A small unmanned aircraft has a battery hatch on its back, held at the front by a sprung latch. This part holds the front end of that latch's case and closes off the nose. Heights are from the hatch's seam plane, on the centreline.

- Latch case: 8 × 8 mm, lying fore and aft, axis 20.5 mm up.
- A second support holds the case 36.5 mm further aft; the bolt bears 7 mm beyond that, with up to 10 N of lift from the hatch.
- Shell: plastic, about 104 mm wide inside at the seam plane, its crown about 27 mm up. It narrows toward the nose, by about 1 mm a side in 3 mm of length.
- A sill, 0.4 to 3.4 mm below the seam plane, butts against the aft face.
- Rain that enters at the seam must not run forward.
- Damp, -10 to 40 °C; 100 a year.

The latch asks little here: 10 N acting 7 mm beyond the other support leaves about 2 N at this end of the case. What matters is holding the case square and closing the gap under the shell. A flat plate does both, so I laser-cut it from 3 mm birch plywood and varnish it against damp, leaving the glued faces bare.

Its curved edge follows the inside of the shell with room for a glue line at the forward face. The edge is cut square and the shell widens aft, so the gap grows to about 1 mm at the aft face; thickened epoxy fills it all round and keeps the rain out. The straight lower edge stops 3.4 mm below the seam plane, level with the sill's underside, so the sill has its full thickness to bond to.

The latch sits in a square hole of 8.2 mm, which leaves 0.1 mm of glue on each side and stops the case turning. Only a narrow bridge of wood remains above the hole; the shell bonded over it backs it up.

CAD program (CadQuery, mm):

```python
"""Nose frame, drawn flat: y is the height above the hatch's seam plane, and z points forward."""

import math
import cadquery as cq

HULL_SKIN = 1.3
PLY = 3
BOND = 0.15
FIT = 0.1  # glue line round the latch's case
SEAM = 0.6  # gap round a hatch
DRAFT = 0.025  # lean of the fuselage halves from their parting
HULL = [  # y, half width, belly, back, widest line, fullness below and above it
    (14, 0, 154, 154, 154, 2, 2),
    (35, 31, 126, 184, 154, 2.1, 2.1),
    (70, 50, 115, 203, 158, 2.2, 2.2),
    (120, 66, 109, 221, 164, 2.3, 2.3),
    (190, 80, 106, 236, 173, 2.45, 2.4),
    (270, 87, 104, 245, 182, 2.6, 2.4),
    (360, 88, 103, 251, 189, 2.6, 2.4),
    (470, 85, 103, 254, 191, 2.6, 2.7),
    (590, 77, 105, 240, 190, 2.6, 2.5),
    (720, 65, 108, 220, 178, 2.55, 2.3),
    (850, 52, 112, 207, 169, 2.45, 2.3),
    (980, 41, 118, 197, 163, 2.3, 2.2),
    (1080, 31, 127, 189, 161, 2.1, 2.1),
    (1132, 24, 137, 185, 161, 2, 2),
]
NOSE_Y = HULL[0][0]
HATCH = cq.Location((0, 92, 181), (8.5, 0, 0))
GASKET_GAP = 1
LATCH_SIDE = 8
HATCH_LATCH_Z = 20.5
GEAR_Y = 276
GEAR_BULGE = (3.6, 50, 19, 38)  # depth, x of its crown, spread across and along


def spot(frame, *point):
    return cq.Vector((frame * cq.Location(cq.Vector(*point))).toTuple()[0])


def heading(frame, *way):
    return spot(frame, *way) - spot(frame, 0, 0, 0)


def hull_row(y):
    """The rows of HULL, smoothly between their stations."""
    knots, rows, at = [math.sqrt(r[0] - NOSE_Y) for r in HULL], [r[1:] for r in HULL], math.sqrt(max(y - NOSE_Y, 1e-6))
    k = min(sum(t <= at for t in knots) - 1, len(knots) - 2)

    def slopes(i):
        a, b = max(i - 1, 0), min(i + 1, len(knots) - 1)
        if i in (a, b):
            return [(q - p) / (knots[b] - knots[a]) for p, q in zip(rows[a], rows[b])]
        h0, h1 = knots[i] - knots[a], knots[b] - knots[i]
        return [((q - p) / h0 * h1 + (r - q) / h1 * h0) / (h0 + h1) for p, q, r in zip(rows[a], rows[i], rows[b])]

    h = knots[k + 1] - knots[k]
    t = (at - knots[k]) / h
    return [(1 + 2 * t) * (1 - t) ** 2 * a + t * (1 - t) ** 2 * h * p + t * t * (3 - 2 * t) * b + t * t * (t - 1) * h * q for a, b, p, q in zip(rows[k], rows[k + 1], slopes(k), slopes(k + 1))]


def inset_row(y, inset):
    half, belly, back, mid, below, above = hull_row(y)
    lean = math.atan((hull_row(y + 0.01)[0] - half) / 0.01)
    side = inset * math.cos(lean)
    return y + inset * math.sin(lean), half - side, belly + side, back - side, mid, below, above


def bulge(x, y):
    """The belly swells toward the corners of the main leg."""
    depth, crown, wide, long = GEAR_BULGE
    return depth * math.exp(-(((abs(x) - crown) / wide) ** 2) - ((y - GEAR_Y) / long) ** 2)


def in_hull(point, inset):
    x, y, z = abs(point.x), point.y, point.z
    _, half, belly, back, mid, below, above = inset_row(2 * y - inset_row(y, inset)[0], inset)
    high, power, rise = (back - mid, above, z - mid) if z > mid else (mid - belly, below, mid - z - bulge(x, y))
    return (x / half) ** power + (abs(rise) / (high - DRAFT * x)) ** power < 1


def reach(start, way, inset=0.0):
    """From a point inside the fuselage to its surface."""
    way, near, far = way.normalized(), 0, 130
    while far - near > 0.002:
        middle = (near + far) / 2
        near, far = (middle, far) if in_hull(start + way * middle, inset) else (near, middle)
    return start + way * near


INSIDE = HULL_SKIN + BOND


def frame_at(y):
    return cq.Location(cq.Plane(origin=(0, y, 0), xDir=(1, 0, 0), normal=(0, -1, 0)))


def frame_outline(place, centre, thickness=PLY, inset=INSIDE):
    """The inside of the fuselage in the plane of a frame, which is parallel to x; centre is a height within it."""
    half = []
    for k in range(25):
        turn = math.pi * (k / 24 - 0.5)
        way = (math.cos(turn) * (0 < k < 24), math.sin(turn))
        starts = [spot(place, 0, centre, side * thickness / 2) for side in (1, -1)]
        far = min((reach(start, heading(place, *way, 0), inset) - start).Length for start in starts)
        half.append((far * way[0], centre + far * way[1]))
    return cq.Workplane("XY").spline(half, tangents=[(1, DRAFT), (-1, DRAFT)]).mirrorY()


SILL_Z = SEAM - GASKET_GAP - PLY / 2
NOSE_FRAME = HATCH * frame_at(-4 + PLY / 2)
LATCH_HOLE = LATCH_SIDE + 2 * FIT

above_sill = cq.Workplane("XY", origin=(0, SILL_Z - PLY / 2, 0)).box(200, 90, 2 * PLY, centered=(True, False, True))
latch_hole = cq.Workplane("XY", origin=(0, HATCH_LATCH_Z, 0)).box(LATCH_HOLE, LATCH_HOLE, 2 * PLY)

result = (
    frame_outline(NOSE_FRAME, -20)
    .extrude(PLY / 2, both=True)
    .intersect(above_sill)
    .cut(latch_hole)
)
```
